A plastic body with eight RJ45 ports needs a screen that touches every plug's metal shell and connects it to the circuit board. Datum: board top z = 0, front y = 0, middle x = 0.

- Body: 126.6 mm wide, y = 0.2 to 16.3, z = 3.5 to 16.3. It goes in before the screen is closed. Its ports are 11.9 mm wide; recesses in both side walls, 3.2 mm high and centred at z = 9.3, widen them to 14.2 mm as far back as y = 5.5.
- Plugs: shells 11.68 mm wide, 15.75 mm apart, axis at z = 9.3. Latches point up; their levers run in slots 4.06 mm wide, open at the top. Both sides of each shell must be touched, 750 times.
- Panel window round the front: 127.8 x 13.8 mm, centred at z = 10.
- Board: 1.6 mm thick, with 1.9 mm solder holes at x = ±63.4, y = 4.2, and at x = 0, ±15.75, ±31.5, ±47.25, y = 16.4.
- An 89 N pull on a plug, at z = 14.3, tips the body over y = 3. The screen holds down its rear.
- 60,000 a year.

The screen has to be thin, springy and solderable. I take hard brass C260, 0.2 mm thick, from a progressive die, and plate it with nickel. Folded round the body it is 127 mm wide and leaves 0.4 mm to the window. The rear wall stays open until the body is in.

Two fingers, 2.4 mm wide, bend into each port. A plug presses their crowns back by about 0.3 mm, which I estimate at 1.7 N. Over 3.7 mm of length that makes 1.7 x 3.7 / 0.016 = 390 MPa, so soft brass won't do.

The port openings run up through the front bend, which leaves the latch levers free.

Nine legs, 1.6 mm wide, reach 1.2 mm through the board. Seven stand at the rear, where a pull lifts the body: 89 x 14.3 / 13.4 is about 95 N between them.

The part in FreeCAD (millimetres):

```python
"""Jack shield. Its rear wall stands straight out until the body is in."""

import FreeCAD as App
import Part
from FreeCAD import Vector

PORT_PITCH = 15.75
PORTS = [(i - 3.5) * PORT_PITCH for i in range(8)]
COLUMNS = [(i - 4) * PORT_PITCH for i in range(9)]  # the lines between the ports
TAIL = 2.8  # length of solder tails, from the board's top
SHIELD_T, SHIELD_R, SHIELD_W, SHIELD_D = 0.2, 0.2, 127, 16.5
MOUTH_PLAY = 0.5  # the shield's openings stand back from the cavity's sides
FINGER_W, FINGER_ROOT, FINGER_GAP, CROWN_R = 2.4, 6.7, 0.4, 1
FINGER = [(FINGER_ROOT, SHIELD_T / 2), (6.1, SHIELD_T / 2), (5.62, 3.8), (6.1, 4.9)]  # its middle line; a plug presses the crown back by 0.3, at 1.7 N
LEG_W, END_LEG_Y, REAR_LEGS = 1.6, 4.2, COLUMNS[1:-1]  # the legs keep the jack from tipping
JACK_FOOT = 3.5
JACK_TOP = 16.3
CAVITY_W, CAVITY_H, FLOOR_Z = 11.9, 6.8, 5.9
ROOF_Z = FLOOR_Z + CAVITY_H
PORT_Z = FLOOR_Z + CAVITY_H / 2
LATCH_W, KEY_W, SHOULDER_Z = 6.3, 4.06, 14.3


def strip_sides(points, t):
    """Corners of a bent sheet's right and left sides, from its middle line."""
    points = [Vector(x, y, 0) for x, y in points]
    along = [(b - a).normalize() for a, b in zip(points, points[1:])]
    normals = [Vector(d.y, -d.x, 0) for d in along]
    mitres = [(a + b) * (1 / (1 + a.dot(b))) for a, b in zip(normals, normals[1:])]
    offsets = [n * (t / 2) for n in [normals[0], *mitres, normals[-1]]]
    right = [p + o for p, o in zip(points, offsets)]
    left = [p - o for p, o in zip(points, offsets)]
    return right, left


def round_block(length, span, top, radius):
    """A block along X, from the jack's foot up to top, its two long top edges rounded."""
    block = Part.makeBox(length, span, top - JACK_FOOT,
                         Vector(-length / 2, (SHIELD_D - span) / 2, JACK_FOOT))
    edges = [e for e in block.Edges
             if abs(e.CenterOfMass.z - top) < 1e-6 and abs(e.CenterOfMass.x) < 1e-6]
    return block.makeFillet(radius, edges)


def channel(length, span):
    """A sheet along X, bent down into a wall on either side."""
    inside = round_block(length, span - 2 * SHIELD_T, JACK_TOP, SHIELD_R)
    return round_block(length, span, JACK_TOP + SHIELD_T, SHIELD_R + SHIELD_T).cut(inside)


def both_sides(half):
    """Corners of the right half, continued round the left."""
    return half + [(-x, z) for x, z in reversed(half)]


def shield_mouth(top):
    """Corners (x, z) of a port's opening in the shield, up to top; the fingers reach in to their roots."""
    side, latch, key = (w / 2 + MOUTH_PLAY for w in (CAVITY_W, LATCH_W, KEY_W - 0.2))
    low, high, shoulder = FLOOR_Z - 0.4, ROOF_Z + 0.3, SHOULDER_Z + 0.4
    root, notch = FINGER_ROOT + FINGER_GAP, FINGER_W / 2 + FINGER_GAP
    return both_sides([(side, low), (side, PORT_Z - notch), (root, PORT_Z - notch), (root, PORT_Z - FINGER_W / 2),
                       (FINGER_ROOT, PORT_Z - FINGER_W / 2), (FINGER_ROOT, PORT_Z + FINGER_W / 2), (root, PORT_Z + FINGER_W / 2),
                       (root, PORT_Z + notch), (side, PORT_Z + notch), (side, high), (latch, high), (latch, shoulder), (key, shoulder), (key, top)])


def prism(points, direction):
    """The closed outline through points, extruded."""
    return Part.Face(Part.makePolygon(points + points[:1])).extrude(direction)


mid, bend = SHIELD_T / 2, SHIELD_T + SHIELD_R
x, z = SHIELD_W / 2 - mid, JACK_TOP + mid

# rubs the plug's shell
inner, outer = strip_sides(FINGER, SHIELD_T)
finger = prism([p + Vector(0, 0, PORT_Z - FINGER_W / 2) for p in inner + outer[::-1]],
               Vector(0, 0, FINGER_W))
for i, r in ((1, SHIELD_R), (2, CROWN_R)):
    for corner, radius in ((inner[i], r), (outer[i], r + SHIELD_T)):
        middle = corner + Vector(0, 0, PORT_Z)
        edge = min(finger.Edges, key=lambda e: (e.CenterOfMass - middle).Length)
        finger = finger.makeFillet(radius, [edge])
fingers = [finger, finger.mirror(Vector(0, 0, 0), Vector(1, 0, 0))]

# front, top and rear
shield = channel(SHIELD_W - 2 * bend, SHIELD_D)
rear_legs = [
    Part.makeBox(LEG_W, SHIELD_T, JACK_FOOT + TAIL,
                 Vector(leg - LEG_W / 2, SHIELD_D - SHIELD_T, -TAIL))
    for leg in REAR_LEGS
]

# ends, each with a leg
ends = channel(SHIELD_D - 2 * bend, SHIELD_W).rotated(
    Vector(0, SHIELD_D / 2, 0), Vector(0, 0, 1), 90
)
end_legs = [
    Part.makeBox(SHIELD_T, LEG_W, JACK_FOOT + TAIL,
                 Vector(end - mid, END_LEG_Y - LEG_W / 2, -TAIL))
    for end in (-x, x)
]
shield = shield.multiFuse([ends] + rear_legs + end_legs).removeSplitter()

# latch slots run through the bend
mouth = prism([Vector(px, 0, pz) for px, pz in shield_mouth(z + mid)],
              Vector(0, bend + FINGER_GAP, 0))
for port in PORTS:
    shield = shield.cut(mouth.translated(Vector(port, 0, 0)))
shield = shield.multiFuse(
    [f.translated(Vector(port, 0, 0)) for port in PORTS for f in fingers]
)

result = shield.removeSplitter()
Part.show(result)
```
